A rigid rear leg for a small shaking toy. It also ties the gearbox to the chassis above it.

- Datum: middle of the sole; x forward, y outward, z up.
- Gearbox wing: a plate 2.3 thick, underside at z 26.3, rear edge at x 3.0, reaching 12.3 forward. It runs right across the leg. The leg slides on from behind.
- Chassis: comes down from above, and is also pegged to the gearbox. Its underside is at z 33.3. Its socket is at x 3.8, y 0: a fluted 2.94 mm bore from z 34.3 to 37.3, open above. Round it there is room for x -1.5 to 9.1, out to y 1.4. A notch in the outer wall, 2.2 wide and 3 high from the underside, is centred at x 3.8.
- Gearbox flank: no further out than y -3.2.
- Foot: fits 3 mm peg holes.
- Load: 8 N sideways at the sole.
- Assembly by a child's fingers; 200,000 a year.

Two neighbours arrive from different directions, so the leg has a slot that opens forward for the wing and a peg that points up for the chassis. Once the peg is in, the leg can't slide back off the wing. It is one flat ABS moulding.

The slot is 2.7 mm high at its mouth and ramps down to 2.27, so it pinches the wing's last 2.5 mm by 0.03 mm. Behind it only 5.3 mm of leg is left. At the top of the slot 8 N × 28.6 mm = 229 N mm acts on a channel of about 7 mm³, which gives 33 MPa, under ABS's yield of about 40.

The 3 mm peg is 4.2 long, so its rounded tip passes through the tight bore and the straight part fills it. The tab below it is 3.2 mm thick, and its 1.8 mm rib fits the notch.

The blade is 4 mm thick, hollow on the inside, and ends in a 3 mm foot peg.

CAD program (build123d, mm):

```python
"""Left rear leg, drawn lying flat: x forward, y up from the soles of the front feet, z inward (outward until the last step mirrors it).

The middle of this leg's sole is at x -3.8, y -1.8, z 0.
"""

import functools
from build123d import *

WALL, RIB = 1.2, 1.0
DRAFT = 1.0
PIN_D = 3.0  # the kit's system size, here for the hip peg and the foot
GRIP = 0.06
PLAY = 0.1  # round a part that only lies in its seat
LEAD_IN, ROOT_R = 0.3, 0.3
OVER = 0.5  # by how much a cut or a joined feature runs past a face
HIP_Z = 31.5  # underside of the chassis
AXIS_Z = 24.5  # tail shaft, seam of the gearbox and underside of its wings
BOX_X = -11.3  # rear face of the gearbox
REAR_DROP = 1.8  # the rear legs reach this much lower, so that the body leans forward
SOCKET_Z = 1.0
LEG_T, LEG_EDGE_R, LEG_RIM = 4.0, 1.2, 1.1
ANKLE_Z, ANKLE_R, TOE_R = 4.0, 3.0, 1.1
REAR_FOOT_X = -3.8
HAUNCH_Z = 29.5
REAR_LEG = [(-6.3, HAUNCH_Z), (-6.3, 4.4), (-5.6, ANKLE_Z - REAR_DROP), (-2.0, ANKLE_Z - REAR_DROP), (-0.8, 4.6), (4.7, AXIS_Z), (5.1, AXIS_Z + 2), (5.1, HAUNCH_Z)]
HIP_TAB_X, HIP_TAB_T, HIP_TAB_R, HIP_RIB_W, HIP_PEG_L = (-3.7, 4.8), 3.2, 0.8, 1.8, 4.2
WING_GRIP_L, WING_SLOT_H = 2.5, 2.7  # the slot that grips the rim of a wing
WING_X = (10.5, 22.8)
WING_H = 2.3


def drafted(sketch, z0, z1, mode=Mode.ADD, draft=DRAFT):
    """Extrudes the sketch from z0 to z1, narrowing on the way."""
    prism = extrude(sketch, amount=abs(z1 - z0), taper=draft, mode=Mode.PRIVATE)
    add(Pos(0, 0, z0) * (prism if z1 > z0 else prism.mirror(Plane.XY)), mode=mode)


WING_EDGE_X, HIP_TAB_TOP = BOX_X + WING_X[0], HIP_Z + SOCKET_Z
SLOT_END_X = WING_EDGE_X - 2 * PLAY


def leg_blade(outline):
    """The tapered body of a leg, drafted both ways from its middle and rounded on its outer face."""
    with BuildPart() as part:
        with BuildSketch(mode=Mode.PRIVATE) as side:
            Polygon(*outline, align=None)
            fillet(side.vertices().sort_by(Axis.Y)[2:4], ANKLE_R)
        drafted(side.sketch, 0, LEG_T / 2)
        drafted(side.sketch, 0, -LEG_T / 2)
        fillet(part.edges().group_by(Axis.Z)[-1].sort_by(Axis.Y)[:-1], LEG_EDGE_R)
    return part.part


def leg_pocket(outline, floor):
    """The hollow in the inner face of a leg, which leaves a rim all round the outline."""
    with BuildPart() as part:
        with BuildSketch(Plane.XY.offset(-LEG_T / 2)):
            Polygon(*outline, align=None)
            offset(amount=-LEG_RIM, kind=Kind.INTERSECTION)
        extrude(amount=floor + LEG_T / 2)
        draft(part.faces().filter_by(Axis.Z, reverse=True), Plane.XY.offset(-LEG_T / 2), DRAFT)
        fillet(part.edges().filter_by(lambda e: e.center().Z > OVER - LEG_T / 2), ROOT_R)
    return part.part


def round_peg(x, root, tip):
    """A peg of the system size along y, with a rounded tip."""
    with BuildPart() as part:
        with Locations((x, (root + tip) / 2, 0)):
            Cylinder(PIN_D / 2, abs(tip - root), rotation=(90, 0, 0))
        fillet(part.edges().filter_by(GeomType.CIRCLE).sort_by(Axis.Y)[-1 if tip > root else 0], TOE_R)
    return part.part


@functools.cache
def rear_leg_skin():
    tab_h, jaw, mouth = HIP_TAB_TOP - HAUNCH_Z + OVER, AXIS_Z + WING_H - GRIP / 2, REAR_LEG[-1][0] + OVER
    with BuildPart() as part:
        add(leg_blade(REAR_LEG))
        add(round_peg(REAR_FOOT_X, ANKLE_Z - REAR_DROP + OVER, -REAR_DROP))
        add(round_peg(0, HIP_TAB_TOP - OVER, HIP_TAB_TOP + HIP_PEG_L))
        with BuildSketch(Plane.XY.offset(-LEG_T / 2)) as tab:
            with Locations((sum(HIP_TAB_X) / 2, HIP_TAB_TOP)):
                Rectangle(HIP_TAB_X[1] - HIP_TAB_X[0], tab_h, align=(Align.CENTER, Align.MAX))
            fillet(tab.vertices().group_by(Axis.Y)[-1], HIP_TAB_R)
        extrude(amount=HIP_TAB_T)
        with Locations((0, HIP_TAB_TOP, 0)):
            Box(HIP_RIB_W, tab_h, LEG_T / 2, align=(Align.CENTER, Align.MAX, Align.MIN))
        with BuildSketch():  # the wing's slot, with a ramp up to its tight end
            Polygon((SLOT_END_X, AXIS_Z), (mouth, AXIS_Z), (mouth, AXIS_Z + WING_SLOT_H), (WING_EDGE_X + WING_GRIP_L + 2 * LEAD_IN, AXIS_Z + WING_SLOT_H),
                    (WING_EDGE_X + WING_GRIP_L, jaw), (SLOT_END_X, jaw), align=None)
        extrude(amount=LEG_T, both=True, mode=Mode.SUBTRACT)
    return part.part


@functools.cache
def rear_leg_room():
    arm_x, arm_y = (SLOT_END_X - LEG_RIM, HIP_TAB_X[1]), (AXIS_Z + WING_SLOT_H, HIP_TAB_TOP)
    with BuildPart() as part:
        add(leg_pocket([*REAR_LEG[:6], (SLOT_END_X, AXIS_Z), (SLOT_END_X, HAUNCH_Z)], LEG_T / 2 - WALL))
        add(leg_pocket([(arm_x[i], arm_y[j]) for i, j in ((0, 0), (1, 0), (1, 1), (0, 1))], HIP_TAB_T - LEG_T / 2 - RIB))
    return part.part


def make_right_rear_leg():
    with BuildPart() as part:
        add(rear_leg_skin())
        add(rear_leg_room(), mode=Mode.SUBTRACT)
    return part.part


with BuildPart() as part:
    mirror(make_right_rear_leg(), about=Plane.XY)

result = part.part
```
